A sealant gun hangs below a turning hub, and this part carries it. Datum: the nozzle's tip, on the turning axis; x to the right, y back, z up.

The hub's underside is at z 308, with M5 screws coming down at x 0 and ±22, y 27. The gun's clamp has its back face at y 22 and two M5 threads, 19 either side of the gun's axis and 105 from the tip. The gun leans to the left; fitters must be able to set it from 35 to 46 degrees without moving the tip.

Also at y 22 is a feeler guide, with M4 screws at (22, 82) and (42, 118). An M8x1 switch goes through at (32, 141). A light sensor sits on the back, M4 at x -14, z 100 and 128.

Window frames pass below, so keep clear up to z 48. Gun and hose weigh 25 N; allow 50 N sideways if the tip catches. 60 a year.

The gun's clamp and the feeler guide meet one plane at y 22, the sensor sits on the back and the hub on the top edge, so a flat plate is enough: 6061 tooling plate, 10 thick, milled to outline and anodised.

The lean must turn about the tip. Both clamp screws are 105 from it, so one arc slot of that radius, 5.5 wide, guides them. The screws sit 10.4 degrees either side of the gun's axis, and the slot is longer by that much at each end. It stops the gun at 35 and 46 degrees by itself. It does not keep the tip still by itself: M5 screws have 0.25 of play each way in it, which lets the tip wander 0.25 / sin 10.4 = 1.4 sideways. Fitters must hold the tip on a fixed point while they swing the gun, until both screws are tight.

The outline follows what it carries: a neck 70 wide at the hub, an arm to the left round the slot, and one to the right for the feeler. Its lowest edge is at z 50, above the frames.

If the tip catches with 50 N, the neck sees 50 x 0.308 = 15 N m, and at 70 x 10 that is 13 MPa. The hub's M5 threads run into the top edge and leave 2.5 each side. The M4 and M8x1 threads go through.

The part in OpenSCAD (millimetres):

```openscad
// Head plate.

$fn = 96;
eps = 0.01;

M5_PITCH = 0.8;  // ISO metric coarse
M5_CLEAR = 5.5;
M8_FINE = [8, 1];
SLIDE_Z = 1330;
HUB_ZS = [-142, -126];
TIP_Z = 880;
HEAD_TOP = SLIDE_Z + HUB_ZS[0] - TIP_Z;
HEAD_FACE = 22;
HEAD_T = 10;
HEAD_HALF = 35;
HEAD_SCREW_XS = [-22, 0, 22];
// at every lean, plate and clamp pass over the highest frame, and the gun clears the machine's upright plate, 165 behind the turning axis
ARC_R = 105;
LEANS = [35, 46];
HEAD_FOOT = 50;
HEAD_RIGHT = 72;
GUN_CLAMP_HOLE = 19;
FEELER_AT = [32, 8];
GUIDE_Z = 70;
GUIDE_HOLES = [[-10, 12], [10, 48]];
CORNER_AT = [-14, 114];
CORNER_HOLES = [[0, -14], [0, 14]];
FEELER_SWITCH_Z = 141;

function shifted(points, at) = [for (p = points) at + p];

function tap_drill(d, pitch) = round((d - pitch) * 10 + 0.01) / 10;

module holes(places, d) {
    for (p = places) translate(p) circle(d = d);
}

// Blind tapped hole, drilled two and a half pitches deeper.
module tapped(d, pitch, depth) {
    core = tap_drill(d, pitch);
    floor_z = depth + 2.5 * pitch;
    turned([[0, eps], [d, eps], [d, -depth], [core, -depth], [core, -floor_z], [0, -floor_z - 0.3 * core]]);
}

// Revolves (diameter, z) corners about z.
module turned(profile) {
    rotate_extrude() polygon([for (p = profile) [p[0] / 2, p[1]]]);
}

// Rounds every corner, inner and outer.
module rounded(radius) {
    offset(r = radius) offset(delta = -radius)
        offset(r = -radius) offset(delta = radius)
            children();
}

// Round-ended slot along an arc about the origin.
module slot_arc(r, start, size, width, steps = 48) {
    h = width / 2;
    end = start + size;
    function at(radius, a) = radius * [cos(a), sin(a)];
    polygon([
        for (i = [0 : steps]) at(r + h, start + size * i / steps),
        for (i = [1 : steps - 1]) at(r, end) + at(h, end + 180 * i / steps),
        for (i = [0 : steps]) at(r - h, end - size * i / steps),
        for (i = [1 : steps - 1]) at(r, start) + at(h, start + 180 + 180 * i / steps)
    ]);
}

HUB_POINTS = [for (x = HEAD_SCREW_XS) [x, HEAD_FACE + HEAD_T / 2]];
GUIDE_POINTS = shifted(GUIDE_HOLES, [FEELER_AT[0], GUIDE_Z]);

right = HEAD_RIGHT;
w = HEAD_HALF;
spread = asin(GUN_CLAMP_HOLE / ARC_R);
outline = [
    [w, HEAD_TOP], [-w, HEAD_TOP], [-w, 130], [-75, 110], [-108, 70], [-102, HEAD_FOOT],
    [-55, HEAD_FOOT], [-25, GUIDE_Z - 5], [right, GUIDE_Z - 5], [right, 170], [w, 205]
];

difference() {
    translate([0, HEAD_FACE + HEAD_T, 0]) rotate([90, 0, 0]) linear_extrude(HEAD_T)
        difference() {
            rounded(8) polygon(outline);
            // swings the gun about its tip
            slot_arc(ARC_R, 90 + LEANS[0] - spread, LEANS[1] - LEANS[0] + 2 * spread, M5_CLEAR);
            holes(concat(GUIDE_POINTS, shifted(CORNER_HOLES, CORNER_AT)), 4);
            holes([[FEELER_AT[0], FEELER_SWITCH_Z]], M8_FINE[0]);
        }
    for (p = HUB_POINTS) translate([p[0], p[1], HEAD_TOP]) tapped(5, M5_PITCH, 12);
}
```
